- Job: the half of a toy robot's knee armour that faces the other leg. It covers the front and inner side of the knee and is green on a black leg.
- Datum: knee centre on the leg's middle plane.
- Leg: a flat round hub, 21 mm across, faces inward 17 mm from the plane, in a recess 24.8 mm across. It has 3 mm holes 6.6 mm above and below centre. A 5.5 mm screw well at its centre must stay reachable.
- The leg's front edge is 23 mm ahead at 13 mm below the knee, and 30 mm ahead at 11 mm above.
- Outer half of the armour: meets this one on the middle plane. Its 4.6 mm boss, for a 2.2 mm screw driven from this side, stands 31 mm ahead and 10.5 mm below, and crosses the plane by 0.8 mm.
- The mirror plane between the legs is 41 mm away.
- Must resist a 90 N pull. 100,000 a year.

A green guard on a black leg is best made as its own piece, so only this small ABS moulding is painted. It is a 1.8 mm shell, open toward the middle plane and drawn straight off its core.

It is held at two distant places against the 90 N pull. At the knee, a 24 mm disc lies on the hub with two 2.9 mm pegs, solvent-cemented into the holes. Two pegs also stop it turning. In front, a screw pulls it against the other half. Its well has a socket for the boss, which lines up the visible seam.

A 5.9 mm hole through the disc leaves the leg's screw within reach. The guard stands 21.8 mm from the plane at most, so about 38 mm stays free between it and its mirror image. A raised rim, a tusk and three 2.2 mm slots give it the armoured look.

The model, in CadQuery:

```python
"""Left inner knee guard.

X runs backward, Y up and Z toward the outer half, with the leg's middle plane at Z = 0.
The knee's centre, the brief's datum, is at KNEE: X = -1, Y = 108."""

import math
import cadquery as cq

WALL = 1.8
DRAFT = 1.0  # bosses, ribs and bores
SKIN_DRAFT = 2.0  # outer faces at the parting
STEP_DRAFT = 3.0  # edges of raised panels
PAST = 3  # a lofted half runs this far past its parting before it is trimmed
DEEP = 62  # past the outer face of any half shell
PEG_D = 3
PEG_PLAY = 0.1  # round a peg, for the solvent cement
BIG_SCREW = (2.6, 8, 4.9, 2.16, 2.1, 2.9, 5.4, 5.5)
SMALL_SCREW = (2.2, 6.5, 4.2, 1.83, 1.75, 2.5, 4.6, 4.8)
WELL_WALL = 1.2
WELL_FLOOR = 2.0  # under the head of a screw
SPIGOT = 0.8  # a boss enters the well that faces it by this much
KNEE = (-1, 108)
KNEE_PEGS = [(KNEE[0], KNEE[1] + s * 6.6) for s in (1, -1)]
KNEE_GUARD_ROWS = [
    (81, -31.5, (-31.3, 3), (-28, 7.5), (-20.5, 14.5), (-12, 19.7), (14, 20.6), 15),
    (87, -37, (-36.7, 5), (-31.5, 12.5), (-23.5, 18), (-12, 20), (14, 20.6), 15),
    (95, -41, (-40.7, 8), (-35, 15.5), (-25.5, 19.3), (-12, 20.2), (14, 20.6), 15),
    (106, -43, (-42.7, 9), (-36.5, 16), (-25.5, 19.4), (-12, 20.2), (14, 20.6), 15),
    (114, -42.5, (-42.2, 9.3), (-36.5, 15.3), (-25.5, 19.3), (-12, 20.2), (14, 20.6), 15),
    (123, -39.5, (-39.2, 9), (-35, 14), (-25.5, 19.2), (-12, 20.2), (14, 20.6), 15)]
KNEE_GUARD_LINE = [(-50, 119), (-39, 119), (-34.5, 112.5), (-28, 108), (-20, 107), (-8, 109), (-6, 97.5), (-17, 93.5), (-24, 88.5), (-27, 83), (-27, 70), (-50, 70)]
KNEE_GUARD_RIM = [(-50, 117), (-39.9, 117), (-35.7, 111), (-29, 106.2), (-25, 105.8), (-25, 112), (-39, 121), (-50, 121)]
KNEE_TUSK = [(8, [(-39.3, 93.5), (-31, 90), (-24.5, 93.5), (-25, 104), (-31, 104), (-39, 96)]),  # depth, outline
             (16.8, [(-37.3, 94), (-31, 90.6), (-24.8, 94), (-25.3, 103.4), (-30, 103.4), (-34.5, 97)]),
             (20.3, [(-33, 94), (-30.5, 92.5), (-25.5, 95), (-26, 102), (-28.3, 102), (-31.3, 96.5)])]
KNEE_SLOTS = [((-23, 95.6 + 3.6 * k), (-13.4, 98 + 3.6 * k)) for k in range(3)]
KNEE_SLOT_W = 2.2
KNEE_RING = [(12, 17.1), (12, 19.6), (10.2, 21.8), (8.3, 21.8), (6, 19)]  # radius, depth
KNEE_GUARD_SCREW = (-32, 97.5)


def tan(degrees):
    return math.tan(math.radians(degrees))


def widened(points, by):
    """The polygon with every side moved outward."""
    ring = [cq.Vector(*p) for p in points]
    way = math.copysign(1, sum(a.cross(b).z for a, b in zip(ring, ring[1:] + ring[:1])))
    normals = [(b - a).normalized().cross(cq.Vector(0, 0, way)) for a, b in zip(ring, ring[1:] + ring[:1])]
    return [(p + (m + n) * (by / max(1 + m.dot(n), 0.25))).toTuple()[:2] for p, m, n in zip(ring, normals[-1:] + normals[:-1], normals)]


def stack(levels):
    """A ruled loft through (depth, polygon) levels."""
    rings = [[cq.Vector(x, y, -depth) for x, y in points] for depth, points in levels]
    faces = [cq.Face.makeFromWires(cq.Wire.makePolygon(rings[k], close=True)) for k in (0, -1)]
    for low, high in zip(rings, rings[1:]):
        for a, b, c, d in zip(low, low[1:] + low[:1], high[1:] + high[:1], high):
            twisted = abs((b - a).cross(d - a).normalized().dot(c - a)) > 1e-8
            if twisted:
                faces.append(cq.Face.makeRuledSurface(cq.Edge.makeLine(a, b), cq.Edge.makeLine(d, c)))
            else:
                faces.append(cq.Face.makeFromWires(cq.Wire.makePolygon([a, b, c, d], close=True)))
    return cq.Workplane(obj=cq.Solid.makeSolid(cq.Shell.makeShell(faces)))


def prism(points, start, end, draft, true_at):
    """A polygon drawn from one depth to another, narrowing by its draft; it has its true size at true_at."""
    return stack([(depth, widened(points, (true_at - depth) * tan(draft))) for depth in (start, end)])


def turned(profile, spot):
    """A revolve of (radius, depth) points about the pull."""
    return (
        cq.Workplane("XZ")
        .polyline([(r, -depth) for r, depth in profile])
        .close()
        .revolve(360, (0, 0, 0), (0, 1, 0))
        .rotate((0, 0, 0), (0, 0, 1), 37)
        .translate((*spot, 0))
    )


def peg(spot, root, tip, d=PEG_D - PEG_PLAY):
    """A peg with a lead-in at its tip."""
    return turned([(0, root), (d / 2, root), (d / 2, tip + 0.4), (d / 2 - 0.35, tip), (0, tip)], spot)


def grown(rows, grow):
    """The rows of a surface that lies grow outside the given one."""
    out = []
    for k, (station, points) in enumerate(rows):
        (s0, before), (s1, after) = rows[max(k - 1, 0)], rows[min(k + 1, len(rows) - 1)]
        sides = [cq.Vector(*b) - cq.Vector(*a) for a, b in zip(points, points[1:])]
        normals = [cq.Vector(-e.y, e.x).normalized() for e in sides]
        spread = [cq.Vector(*b) - cq.Vector(*a) for a, b in zip(before, after)]
        slopes = [math.atan(n.dot(p + q) / 2 / (s1 - s0)) for n, p, q in zip(normals, spread, spread[1:])]
        shift = {0: -1, len(rows) - 1: 1}.get(k, -sum(math.sin(a) * e.Length for a, e in zip(slopes, sides)) / sum(e.Length for e in sides))
        moves = [n * (grow * min((1 + shift * math.sin(a)) / math.cos(a), 2)) for n, a in zip(normals, slopes)]
        inner = [(p + q) * (1 / (1 + m.dot(n))) for p, q, m, n in zip(moves, moves[1:], normals, normals[1:])]
        ends = [cq.Vector(moves[i].dot(normals[i]) / normals[i].x, 0) for i in (0, -1)]
        out.append((station + grow * shift, [(cq.Vector(*p) + m).toTuple()[:2] for p, m in zip(points, [ends[0], *inner, ends[1]])]))
    return out


def eased(rows, step=5):
    """Rows at even steps, on curves that pass through the given ones and never overshoot them."""
    flat = [(s, *(v for p in points for v in p)) for s, points in rows]
    spans = [max(math.hypot(b[0] - a[0], v - u) for u, v in zip(a[1:], b[1:])) for a, b in zip(flat, flat[1:])]
    rates = [[(v - u) / h for u, v in zip(a, b)] for a, b, h in zip(flat, flat[1:], spans)]
    slopes = [rates[0], *([2 * p * q / (p + q) if p * q > 0 else 0 for p, q in zip(a, b)] for a, b in zip(rates, rates[1:])), rates[-1]]
    out, count = [], min(max(round(sum(spans) / step), 8), 32)
    for i in range(count):
        s, k = i * sum(spans) / (count - 1), 0
        while k < len(spans) - 1 and s > spans[k]:
            s, k = s - spans[k], k + 1
        t, h = s / spans[k], spans[k]
        row = [(1 + 2 * t) * (1 - t) ** 2 * a + t * (1 - t) ** 2 * h * p + t * t * (3 - 2 * t) * b + t * t * (t - 1) * h * q
               for a, b, p, q in zip(flat[k], flat[k + 1], slopes[k], slopes[k + 1])]
        out.append((row[0], list(zip(row[1::2], row[2::2]))))
    return out


def hull(rows, grow=0, soft=()):
    """Half a sculpted body, lofted along Y through rows of (station, [(across, depth), ...]).
    Each row runs from parting to parting, with a crease at every point but the soft ones."""
    rows = eased(grown(rows, grow) if grow else rows)
    last, wires = len(rows[0][1]) - 1, []
    creases = [i for i in range(last + 1) if i not in soft]
    mean = [sum(math.dist(p[i], p[i + 1]) for _, p in rows) / len(rows) for i in range(last)]
    for station, points in rows:
        tilt = tan(SKIN_DRAFT) * (2 * (station - rows[0][0]) / (rows[-1][0] - rows[0][0]) - 1)
        beyond = [(p[0] + (p[0] - q[0]) * PAST / max(q[1], 1), -PAST) for p, q in (points[:2], points[:-3:-1])]
        line = [beyond[0], *points[1:-1], beyond[1]]
        spots = [cq.Vector(across, station - depth * tilt, -depth) for across, depth in line]
        edges = []
        for i, j in zip(creases, creases[1:]):
            if j - i == 1:
                edges.append(cq.Edge.makeLine(spots[i], spots[j]))
            else:
                edges.append(cq.Edge.makeSpline(spots[i:j + 1], parameters=[float(sum(mean[i:n])) for n in range(i, j + 1)]))
        wires.append(cq.Wire.assembleEdges([*edges, cq.Edge.makeLine(spots[-1], spots[0])]))
    return cq.Workplane(obj=cq.Solid.makeLoft(wires))


def sided(table):
    """Rows from lines of (station, first edge, (across, depth), ..., last edge)."""
    return [(s, [(first, 0), *points, (last, 0)]) for s, first, *points, last in table]


def well_tube(spot, size):
    """The tube round a screw's well."""
    r = size[7] / 2 + WELL_WALL
    return turned([(0, 0), (r, 0), (r + DEEP * tan(DRAFT / 2), DEEP), (0, DEEP)], spot)


def well(spot, size):
    """The well that a screw's head sinks into, its clearance hole, and the socket for the boss."""
    floor, socket = SPIGOT + WELL_FLOOR, size[6] / 2 + 0.08
    return turned([(0, -0.5), (socket, -0.5), (socket, SPIGOT), (size[5] / 2, SPIGOT), (size[5] / 2, floor), (size[7] / 2, floor),
                   (size[7] / 2 + DEEP * tan(DRAFT / 2), DEEP), (0, DEEP)], spot)


def guard_skin(grow=0):
    return hull(sided(KNEE_GUARD_ROWS), grow, soft=(2, 3))


def make_left_inner_knee_guard():
    foot, floor = KNEE_RING[0][1], KNEE_RING[-1][1]
    middle = [(BIG_SCREW[7] / 2 + 0.2, floor), (BIG_SCREW[7] / 2 + 0.2, foot)]

    rim = prism(KNEE_GUARD_RIM, -1, 24, STEP_DRAFT, 12).intersect(guard_skin(0.6))
    cavity = (
        guard_skin(-WALL)
        .union(cq.Workplane("XY").box(800, 800, 90, centered=(True, True, False)))
        .cut(well_tube(KNEE_GUARD_SCREW, SMALL_SCREW))
    )
    knee_bore = cq.Workplane("XY", origin=(*KNEE, -10)).circle(KNEE_RING[0][0] - 1).extrude(-20)
    guard = (
        guard_skin()
        .union(rim)
        .union(stack(KNEE_TUSK))
        .cut(cavity)
        .intersect(prism(KNEE_GUARD_LINE, -5, 30, DRAFT, 10))
        .cut(knee_bore)
    )

    ring = turned([*KNEE_RING, *middle, (8.4, foot), (8.6, foot + 2.4), (9.9, foot + 2.4), (10.3, foot)], KNEE)
    guard = guard.union(ring)
    for p in KNEE_PEGS:
        guard = guard.union(peg(p, foot + 0.5, foot - 3.4))

    start, end = KNEE_SLOTS[0]
    slots = (
        cq.Workplane("XY", origin=(0, 0, -15))
        .pushPoints([((a[0] + b[0]) / 2, (a[1] + b[1]) / 2) for a, b in KNEE_SLOTS])
        .slot2D(math.dist(start, end) + KNEE_SLOT_W, KNEE_SLOT_W, math.degrees(math.atan2(end[1] - start[1], end[0] - start[0])))
        .extrude(-10)
    )
    return guard.cut(slots).cut(well(KNEE_GUARD_SCREW, SMALL_SCREW))


result = make_left_inner_knee_guard()
```
